- Keeps an 18 g motor pressed forward into its gearbox through knocks; comes off by hand for repair.
- Datum: gearbox output axis; x runs back along the motor's axis.
- Gearbox neck: 17.3 over its flats, ends at x = 41. Each flat has a hook: a post 5 wide with its front face at x = 35, and a lip 1.1 above the flat.
- Motor end cap: 20.1 across, 15.1 over flats, bevelled, back face at x = 54.5; then a boss 10 across to x = 57. A 2 mm shaft turns in its middle and stands out 1 mm.
- Solder tags on one flat at x = 51.5, bridged by a capacitor that is fitted first: 12.8 clear between its joints, 3 clear height.
- Torque is taken by the neck.
- 40,000 a year.

Holding the motor forward calls for steady tension despite scatter in its length, so the strap is elastic: TPU, moulded as one U. It is made 0.4 mm short at the hooks and 0.4 mm at the cup. Over the 22 mm from hook to motor end that is a stretch of 3.6%.

Each leg is 0.8 thick, slips under the hook's lip with 0.3 mm to spare, and has an eye 5.4 wide for the post. The legs are 9 wide and their heads 11.4, so they slide between the capacitor's joints. Only behind the tags does the strap widen to 17.5, as a cup that follows the end cap's bevel and steps down round its boss. That step keeps it centred. A 3 mm hole clears the turning shaft. Two slides in the mould form the legs with their eyes.

The model, in CadQuery:

```python
"""Motor strap."""

from math import radians, tan
import cadquery as cq

BOX_END = 29.5
BOX_H = 23
BOX_T = 18.8
NECK_END = 41
NECK_FLATS = 17.3
HOOK_X = 35
HOOK_W = 5
MOTOR_FLATS = 15.1
CAN_L = 19.5
END_CAP_L = 5.5
END_BOSS_D = 10
END_BOSS_H = 2.5
MOTOR_REAR = CAN_L + END_CAP_L + END_BOSS_H
STRAP_T, STRAP_W, STRAP_HEAD_W, STRAP_START, STRAP_EYE_L, STRAP_HOLE = 0.8, 9, 11.4, 31.8, 3.8, 3
STRAP_CUP_R, STRAP_CUP_X, STRAP_FLARE_X, STRAP_CUP_W = 10.7, 51.7, 53.2, 17.5
STRAP_STRETCH = 0.4  # the strap is so much too short at the hooks and again at the cup, and pulls the motor onto its seat
STRAP_END = BOX_END + MOTOR_REAR - STRAP_STRETCH
STRAP_SHOULDER = BOX_END + CAN_L + END_CAP_L + 0.1  # from here the cup steps down round the end cap's boss


def strap_form(grow):
    """What the strap wraps (grow = 0), or its outside; the axis is x."""
    rear, flat, boss = STRAP_END + grow, NECK_FLATS / 2 + grow, END_BOSS_D / 2 + 0.2
    lean = grow * tan(radians(22.5))
    start, shoulder = STRAP_START - 2 + grow, STRAP_SHOULDER + grow
    bevel_r = STRAP_CUP_R - (STRAP_SHOULDER - STRAP_CUP_X) + lean
    form = (
        cq.Workplane("XY")
        .polyline([(start, 0), (rear, 0), (rear, boss + grow), (shoulder, boss + grow + 0.1), (shoulder, bevel_r),
                   (STRAP_CUP_X + lean, STRAP_CUP_R + grow), (start, STRAP_CUP_R + grow)])
        .close()
        .revolve(360, (0, 0, 0), (1, 0, 0))
    )
    side = [(start, flat + 0.1), (NECK_END, flat), (rear, MOTOR_FLATS / 2 + grow - 0.1)]
    flats = (
        cq.Workplane("XZ")
        .polyline([(x, -z) for x, z in side] + side[::-1])
        .close()
        .extrude(BOX_H, both=True)
    )
    return form.intersect(flats)


def strap_plan():
    """The strap's outline as it lies on the neck, with the eye for the hook."""
    head_end, rear = HOOK_X + STRAP_EYE_L + STRAP_STRETCH, STRAP_END + 2
    side = [(STRAP_START, STRAP_HEAD_W / 2), (head_end, STRAP_HEAD_W / 2), (NECK_END, STRAP_W / 2), (STRAP_FLARE_X - 1, STRAP_W / 2)]
    side += [(STRAP_FLARE_X, STRAP_W / 2 + 1), (STRAP_FLARE_X + 0.5, STRAP_CUP_W / 2), (rear, STRAP_CUP_W / 2)]
    eye = (
        cq.Workplane("XY", origin=(HOOK_X + STRAP_STRETCH, 0, 0))
        .box(STRAP_EYE_L, HOOK_W + 0.4, 3 * BOX_T, centered=(False, True, True))
    )
    return (
        cq.Workplane("XY")
        .polyline([(x, -y) for x, y in side] + side[::-1])
        .close()
        .extrude(BOX_T, both=True)
        .edges("|Z")
        .filter(lambda e: e.Center().x < NECK_END + 1)
        .fillet(1.5)
        .cut(eye)
    )


hole = cq.Workplane("YZ", origin=(STRAP_END, 0, 0)).circle(STRAP_HOLE / 2).extrude(2 * STRAP_T, both=True)

result = strap_form(STRAP_T).cut(strap_form(0)).intersect(strap_plan()).cut(hole)
```
